Four posts hold the formed ABS cap on a robot's head; that makes 1,200 a year. Each stands on a 4 mm aluminium head plate, which has a 5.5 mm hole on the post's axis, open from below. Its upper end meets a level face on the underside of the cap's crown, 104.6 mm above the plate's top. No fastener may show on the cap, and the cap must come off for service time and again from below.

Keep within 24 mm across. A person who pushes the robot by its head loads each post with about 26 N sideways at the top. Inside the head it is dry and dark.

Nothing may show on top, so the post is bonded to the cap and screwed from below. ABS is the natural choice, as it bonds to the cap as well as the cap's own material does. It is cut from 16 mm rod, faced at both ends to 104.6 mm, and needs no mould.

The cap comes off repeatedly, and a screw cut straight into ABS would soon strip. The foot therefore has a 6 mm hole, 12 mm deep, for a brass M5 insert 8 mm long. The extra depth leaves room for the screw's end.

Sideways, 26 N at the top gives 26 × 104.6 = 2,720 N mm at the foot, about 7 MPa in the section round the insert, a small part of what ABS bears. Both ends have a 0.5 mm chamfer, which leaves a face 15 mm across, or 177 mm², for the bond.

The part in build123d (millimetres):

```python
"""Cap post."""

from build123d import *

SEAT = 2.4
LEAD_IN = 0.5
DECK_Z, DECK_T = 294, 4
DECK_TOP = DECK_Z + DECK_T
TOWER_H = 917  # height of the tower that carries the head plate
HEAD_Z = DECK_TOP + TOWER_H
HEAD_TOP = HEAD_Z + DECK_T
CAP_Z = 1286
CAP_H = 40
POST_D = 16
POST_L = CAP_Z + CAP_H - SEAT - HEAD_TOP
INSERT_D = 6
INSERT_HOLE_L = 12
UP = (Align.CENTER, Align.CENTER, Align.MIN)

with BuildPart() as post:
    Cylinder(POST_D / 2, POST_L, align=UP)
    chamfer(post.edges().filter_by(GeomType.CIRCLE), LEAD_IN)
    Cylinder(INSERT_D / 2, INSERT_HOLE_L, align=UP, mode=Mode.SUBTRACT)

result = post.part
```
